In a power clamp's greased head, a 24 mm hardened roller, 9 mm wide, runs up and down on this piece, which passes its push to an aluminium shell. Measured from the rod axis and the head's underside, the roller's axis travels from 73 to 160 mm high and its rim runs 12 mm behind the rod; it presses rearward with 13.3 kN at 159.5 mm. The shell's pocket runs from 60 to 173 mm high with 5.5 mm corner radii, its back wall 18 mm behind the rod up to 132 mm and 24 mm behind from 138 mm, and an M4 screw enters from the rear at 151 mm, reaching 6 mm past that deeper wall; 4,000 are needed a year.

A narrow steel roller with 13.3 kN behind it would dent aluminium, so the running face is O1 tool steel at 58 HRC. The outline is cut from plate, tapped while soft, hardened and ground.

The strip is 10 mm wide and runs from 64 to 170 mm, about 10 mm past the roller's axis at both ends. It is 6 mm thick below. At the top it thickens to a 12 mm lug, because the screw needs 6 mm of thread and the hole must stay blind: nearly 3 mm of steel remains under the running face. The hole's centre lies 8.5 mm below the point of greatest load.

The back corners are rounded, 4.5 mm at the top and 3.5 mm at the bottom. Square corners would ride on the pocket's 5.5 mm radii and hold the track off its seat.

The model, in build123d:

```python
"""Track, lying on its side: x runs forward from the rod axis, y up from the head's underside, z across from the middle of the track's width."""

from collections import namedtuple
from math import radians, tan
from build123d import *

ROLLER_D = 24
TRACK_LOW, TRACK_LUG, TRACK_TOP, TRACK_BACK, LUG_BACK, TRACK_W = 64, 140, 170, -18, -24, 10
TRACK_TOP_R, TRACK_LOW_R = 4.5, 3.5  # the track's back corners clear the radii of its pocket
TRACK_SCREW_H = 151
PITCH = {3: 0.5, 4: 0.7, 5: 0.8, 6: 1, 8: 1.25, 10: 1.5}
X = Vector(1, 0, 0)
Bore = namedtuple("Bore", "kind at along d depth drill drill_depth lead pitch")


def tapped(at, along, d, depth, pitch=None, lead=0.4):
    pitch = pitch or PITCH[d]
    return Bore("tap", Vector(at), along, d, depth, round(d - pitch + 0.01, 1), depth + round(1.6 * pitch, 1), lead, pitch)


def outline(corners):
    """A flat face through corners (u, v) or (u, v, radius)."""
    face = Face(Wire.make_polygon([c[:2] for c in corners]))
    for u, v, radius in (c for c in corners if len(c) == 3):
        face = face.fillet_2d(radius, [face.vertices().sort_by_distance((u, v, 0))[0]])
    return face if face.normal_at().Z > 0 else -face


def cut_holes(holes):
    """Holes with their lead-in chamfers and 140 degree points."""
    tools = []
    for h in holes:
        r, core = h.d / 2, h.drill / 2
        steps = [(0, 0), (r + h.lead, 0), (r, h.lead), (r, h.depth), (core, h.depth), (core, h.drill_depth)]
        steps.append((0, h.drill_depth + (0 if h.kind == "sink" else core * tan(radians(20)))))
        tools.append(Plane(h.at, z_dir=h.along) * Solid.revolve(Plane.XZ * outline(list(dict.fromkeys(steps))), 360, Axis.Z))
    add(tools, mode=Mode.SUBTRACT)


TRACK = [(-ROLLER_D / 2, TRACK_LOW), (-ROLLER_D / 2, TRACK_TOP), (LUG_BACK, TRACK_TOP, TRACK_TOP_R), (LUG_BACK, TRACK_LUG, 2),
         (TRACK_BACK + 1, TRACK_LUG, 2), (TRACK_BACK + 1, TRACK_LUG - 6), (TRACK_BACK, TRACK_LUG - 8), (TRACK_BACK, TRACK_LOW, TRACK_LOW_R)]
TRACK_HOLE = tapped((LUG_BACK, TRACK_SCREW_H, 0), X, 4, 7.5, lead=0.2)

with BuildPart() as track:
    extrude(outline(TRACK), TRACK_W / 2, both=True)
    cut_holes([TRACK_HOLE])

result = track.part
```
